Job: a fixed axle for one track roller of an orchard crawler.

- It sits between two painted 4 mm steel walls, 128 apart inside, and is held by one M12 × 25 bolt through each wall.
- The roller turns on two 6204 ball bearings (bore 20, width 14), whose facing sides are 48 apart, centred between the walls. The axle must fix the inner rings' position.
- Loose sleeves, bore 20.2, fill the space from each bearing to the wall.
- Worst load: 4.3 kN across the axle, shared by the two bearings, when one roller carries its track's whole share of the laden machine.
- The axle doesn't turn.
- Mud, water; workshop repairs with hand tools.
- 2,000 a year, ten to a machine.

Each bearing passes 2.15 kN to the axle, about 33 mm in from its end. That bends it with 70 N m between the bearings. The bearings' bore fixes 20 mm there, so the material has to suit: the worst section, where the bolt's drilled hole ends under the bearing, sees about 96 MPa. C45 bright bar carries that with margin. It is turned and zinc plated.

A 25 mm shoulder, 48 mm long, sets the bearings' distance. It stands 2.5 mm above the seats and touches only the inner rings.

The length is 127.5 mm, 0.5 mm short of the room, so that the axle with its roller slides in between painted walls. The two bolts then draw the walls in. Each end is tapped M12 for 26 mm, while the bolt reaches 21 mm past the wall, so it can't bottom. Both ends are alike, and the axle fits either way round.

CAD program (CadQuery, mm):

```python
"""Roller axle."""

import cadquery as cq

SIDES = (-1, 1)
ROLLER_SEAT = 24
CHANNEL_HALF = 68
CHANNEL_T = 4
CHANNEL_IN, AXLE_PLAY = CHANNEL_HALF - CHANNEL_T, 0.25  # axles slide in between painted walls with this play at each end, which their bolts draw shut
AXLE_END = CHANNEL_IN - AXLE_PLAY


def turn(profile):
    """Revolves a profile of (radius, z) about z."""
    return cq.Workplane("XZ").polyline(profile).close().revolve(360, (0, 0, 0), (0, 1, 0))


def mirrored(half):
    """A profile that is the same at both ends, from its upper half."""
    return half + [(r, -z) for r, z in reversed(half)]


TAP_DEPTH = {10: 24, 12: 26, 16: 30}


def tapped_end(d, z, way):
    """A blind tapped hole on the axis, from the face at z."""
    core, depth = {10: 8.5, 12: 10.2, 16: 14}[d] / 2, TAP_DEPTH[d]
    return turn([(0, z), (d / 2, z), (d / 2, z + way * depth), (core, z + way * depth), (core, z + way * (depth + 6)), (0, z + way * (depth + 6 + 0.36 * core))])


seat_d = 20
shoulder_d = 25
shoulder = ROLLER_SEAT
end = AXLE_END
thread = 12

result = turn(mirrored([(shoulder_d / 2, shoulder), (seat_d / 2, shoulder), (seat_d / 2, end - 1), (seat_d / 2 - 0.6, end), (0, end)]))
for side in SIDES:
    result = result.cut(tapped_end(thread, side * end, -side))
```
